Please design the stud that carries a lamp on the back of a rigging clamp. Heights are from the flat seat it stands on.

The seat is 24 mm across, on a weldable steel frame, with a central hole 10 mm wide and 5 mm deep. The stud is fixed there permanently, then hardened and painted with the frame; paint adds about 0.08 mm to a diameter.

Standard 5/8-inch lamp sockets, up to 70 mm deep, slide over it, so it must finish at 15.7 to 16.0 mm. The top may stand 75 to 95 mm high. The socket's thumb screw bears 10 to 28 mm below the top; it must stop the lamp turning, and must not let it slip off if it loosens. A 3 mm safety clip passes through near the top.

The lamp weighs 100 N, acting 250 mm above the seat and square to the stud. We need 4,000 a year, for outdoor use.

Everything here is round about one axis except the clip hole and the knurl, so the stud is turned from S235 bar, which welds easily. It is 15.8 mm across before paint and 86.5 mm high.

A square shoulder stands on the seat and leaves about 4 mm all round for a fillet weld. The 9.9 mm spigot centres it, and at 4.5 mm long it cannot bottom in the hole.

For the thumb screw I cut a neck from 8.5 to 31 mm below the top, with a diamond knurl against turning. The sloped shoulder above it catches a loose screw. A 4 mm cross hole, countersunk at both mouths, takes the clip 4 mm below the top.

The foot sees 25 N m, or 65 MPa. The neck's 12.3 mm core is weaker: with the full moment at its lower end, 19.5 N m, it has 106 MPa, against a yield of 235 MPa.

The part in CadQuery (millimetres):

```python
"""Baby pin."""

from math import pi
import cadquery as cq

PIN_D, PIN_L, PIN_TIP = 15.8, 86.5, 1.2  # its paint brings it to 5/8 inch
PIN_HEAD_L, NECK_D, NECK_L = 8.5, 12.5, 22.5
KNURL_TEETH, KNURL_ROWS, KNURL_H, KNURL_FILL = 32, 21, 0.3, 0.95
SAFETY_D, SAFETY_MOUTH_D, SAFETY_AT = 4, 5, 4
PILOT_D, PILOT_DEPTH = 10, 5
SPIGOT_D, SPIGOT_L, SPIGOT_TIP = PILOT_D - 0.1, PILOT_DEPTH - 0.5, 0.5  # it centres the pin and holds it for tacking

r, step, top = PIN_D / 2, (PIN_D - NECK_D) / 2, PIN_L - PIN_HEAD_L
core = NECK_D / 2 - KNURL_H / 3  # knurling sinks the neck and raises the diamonds
across, row = pi * core / KNURL_TEETH, NECK_L / (KNURL_ROWS + 1)

base = [
    cq.Vector(core - KNURL_H / 6, y * KNURL_FILL, z * KNURL_FILL)
    for y, z in [(across, 0), (0, row), (-across, 0), (0, -row)]
]
peak = cq.Vector(core + KNURL_H, 0, 0)
outlines = [base] + [[base[i - 1], base[i], peak] for i in range(4)]
diamond = cq.Solid.makeSolid(
    cq.Shell.makeShell([cq.Face.makeFromWires(cq.Wire.makePolygon(o, close=True)) for o in outlines])
)

pin = (
    cq.Workplane("XZ")
    .polyline([
        (0, -SPIGOT_L), (SPIGOT_D / 2 - SPIGOT_TIP, -SPIGOT_L), (SPIGOT_D / 2, SPIGOT_TIP - SPIGOT_L),
        (SPIGOT_D / 2, 0), (r, 0), (r, top - NECK_L - step), (core, top - NECK_L),
        (core, top), (r, top + step), (r, PIN_L - PIN_TIP), (r - PIN_TIP, PIN_L), (0, PIN_L),
    ])
    .close()
    .revolve(360, (0, 0, 0), (0, 1, 0))
)
for plane, side in (("XZ", 1), ("ZX", -1)):
    pin = (
        pin.copyWorkplane(cq.Workplane(plane, origin=(0, -side * r, PIN_L - SAFETY_AT)))
        .cskHole(SAFETY_D, SAFETY_MOUTH_D, 90, depth=r)
    )

# Diamond knurl, for the thumb screw of the lamp's socket
knurl = [
    diamond.moved(cq.Location((0, 0, top - k * row), (0, 0, 1), (k + 2 * i) * 180 / KNURL_TEETH))
    for k in range(1, KNURL_ROWS + 1)
    for i in range(KNURL_TEETH)
]
result = pin.union(cq.Workplane().newObject(knurl))
```
